Job: the coloured front of a kiosk's torso, round the recess into which children put their hands.

The panel drops into the front of a steel shell. Inside, the shell is 301.6 mm wide and 263.8 mm high, with upper corners of 23.8 mm radius. The space is 3 mm deep to a steel frame, and nothing may stand proud except screw heads. Measured from the middle of the lower edge, the frame has M4 threads at x ±121, height 241.

The recess is 230 mm wide and reaches height 183, with 22 mm upper corners, and is open at the bottom. Round it, flush with the frame, lies a flat steel rim that reaches x ±130 and height 200. The panel and the recess lining come out together for service.

Children press against it. 5 to 35 °C, wiped daily, 1,000 a year.

The panel is a flat, coloured face with a large cut-out, so I cut it by laser from 3 mm blue acrylic. The colour goes right through, it needs no paint, and 3 mm fills the space flush.

Acrylic grows more than steel. Over 30 K a 300 mm width gains about 0.6 mm, so the outline has 0.6 mm of play at each side and at the top. The two holes are 5 mm for M4 screws for the same reason.

The cut-out matches the recess and runs out through the lower edge, which leaves two legs 35 mm wide. They have no screws. The panel is bonded to the steel rim, which supports the legs against pressing hands and makes panel and lining one unit for service.

CAD program (CadQuery, mm):

```python
"""Front panel."""

import cadquery as cq

THIN = 1.2


def grid(xs, ys):
    return [(x, y) for x in xs for y in ys]


def pair(half, middle=0):
    return middle - half, middle + half


TORSO_W = 304
TORSO_H = 265
TORSO_R = 25
PANEL_T = 3
PANEL_SCREWS = grid(pair(121), (241,))
RECESS_W = 230
RECESS_H = 183
RECESS_R = 22
INSIDE = TORSO_W / 2 - THIN


def arch(width, bottom, top, r):
    """A rectangle whose upper corners are round."""
    return (
        cq.Sketch()
        .push([(0, (bottom + top) / 2)])
        .rect(width, top - bottom)
        .reset()
        .vertices(">Y")
        .fillet(r)
        .reset()
    )


def holes(plane, d, points, depth=4):
    """Round holes that reach depth to both sides of the plane."""
    return cq.Workplane(plane).pushPoints(points).circle(d / 2).extrude(depth, both=True)


def window(plane, outline, depth=4):
    return cq.Workplane(plane).placeSketch(outline).extrude(depth, both=True)


def torso_section(play):
    """The room inside the torso's shell, less play at the sides and the roof."""
    return arch(2 * (INSIDE - play), 0, TORSO_H - THIN - play, TORSO_R - THIN - play)


def recess_outline():
    return arch(RECESS_W, -1, RECESS_H, RECESS_R)


panel = (
    cq.Workplane("XY")
    .placeSketch(torso_section(0.6))
    .extrude(PANEL_T)
    .cut(window("XY", recess_outline()))
    .cut(holes("XY", 5, PANEL_SCREWS))
)

result = panel
```
